On a moving lift carriage, a junction board and the top of a motor need a cover against hands and falling objects. It is screwed to the top edge of the carriage's 10 mm thick plate, which has two M3 threads 40 mm apart, left to right. Their midpoint is the datum.

The board, 64 x 40 mm, stands upright behind the plate. Its middle is 2 mm left of the datum and 34 mm below it, and its plugs reach about 20 mm behind the datum. Its main cable enters from the left. In front is a 42 mm square motor, its middle 6 mm right and 27 mm forward, its top 63.5 mm down; it gets warm. To the right a turning part passes at 48 mm. To the left, in front of the plate, a screw head on the fixed column comes within 31 mm near the top of the travel. The tower's rear wall is 38 mm behind. The carriage has to lift the hood's weight. Annual need: 100.

Because the lift carries it, I make the hood of 1.2 mm aluminium sheet, laser cut and bent. It is a box without a floor or a left side, so the main cable enters freely and no corner needs welding.

The top lies directly on the plate's edge and takes two M3 screws through 3.4 mm holes. Front, rear and right flanges hang from it, about 59 mm deep. They end 4 mm below the board's lower edge, yet 5.5 mm above the motor's top, so warm air can leave all round.

From front to rear it measures 79 mm. That covers the motor and leaves about 6 mm behind the plugs and 11 mm to the tower's wall. The right flange stands 35 mm from the datum, 13 mm clear of the turning part.

In front of the plate the left edge stops 28 mm from the datum, 3 mm clear of the column's screw head. A rear flange that ended there too would leave the last 6 mm of the board, where the cable plugs in, open to hands and falling objects. So the rear flange and the part of the top that lies on and behind the plate run 12 mm further left, to 40 mm from the datum and 6 mm past the board's edge. Small gaps at the two right corners keep the bends from meeting.

The model, in CadQuery:

```python
"""Hood. The datum, midway between the two threads on the plate's top edge, lies at (60, 382, 118); x points right, y to the rear, z up."""

import cadquery as cq

BLADE_HIGH = 818
COLUMN_Y = 335
COLUMN_D = 30
COLUMN_TOP = 944
RAIL_GROOVE = 1
BLOCK_H = 28
BUFFER_H = 8
RAIL_Y = COLUMN_Y + COLUMN_D / 2 - RAIL_GROOVE
CARRIAGE_T = 10
CARRIAGE_Y, CARRIAGE_X, CARRIAGE_TOP = RAIL_Y + BLOCK_H, (-116.5, 30, 92), COLUMN_TOP - BUFFER_H - BLADE_HIGH
CARRIAGE_BACK = CARRIAGE_Y + CARRIAGE_T
HOOD_SCREWS_X = (40, 80)
HOOD_T = 1.2
HOOD_Z = 60
SWIVEL_Y = 355
CLEAR = {2.5: 2.9, 3: 3.4, 4: 4.5, 5: 5.5, 6: 6.6, 8: 9, 10: 11}


def block(x, y, z, bends, r):
    """A block between the (low, high) limits on each axis, with the selected edges rounded."""
    return (
        cq.Workplane("XY", origin=(x[0], y[0], z[0]))
        .box(x[1] - x[0], y[1] - y[0], z[1] - z[0], centered=False)
        .edges(bends)
        .fillet(r)
    )


t, top = HOOD_T, CARRIAGE_TOP + HOOD_T
left, right, front, rear = 32, CARRIAGE_X[2] + 2 * t + 1, SWIVEL_Y - 25, CARRIAGE_BACK + 22
plug_left = 20  # on and behind the plate, the hood runs on over the board's main plug
outside, inside = (HOOD_Z, top), (HOOD_Z, top - t)

# front, top and rear
span = (left, right - 2 * t - 0.5)
bends = "|X and >Z"
hood = block(span, (front, rear), outside, bends, 2 * t).cut(
    block(span, (front + t, rear - t), inside, bends, t)
)

# right side
span = (front + 2 * t + 0.5, rear - 2 * t - 0.5)
bends = "|Y and >Z and >X"
side = block((left, right), span, outside, bends, 2 * t).cut(
    block((left, right - t), span, inside, bends, t)
)

# cover of the main plug
span = (plug_left, left)
bends = "|X and >Z and >Y"
plug_cover = block(span, (CARRIAGE_Y, rear), outside, bends, 2 * t).cut(
    block(span, (CARRIAGE_Y, rear - t), inside, bends, t)
)

screw_holes = (
    cq.Workplane("XY", origin=(0, 0, top))
    .pushPoints([(x, CARRIAGE_Y + CARRIAGE_T / 2) for x in HOOD_SCREWS_X])
    .circle(CLEAR[3] / 2)
    .extrude(-t)
)

result = hood.union(side).union(plug_cover).cut(screw_holes)
```
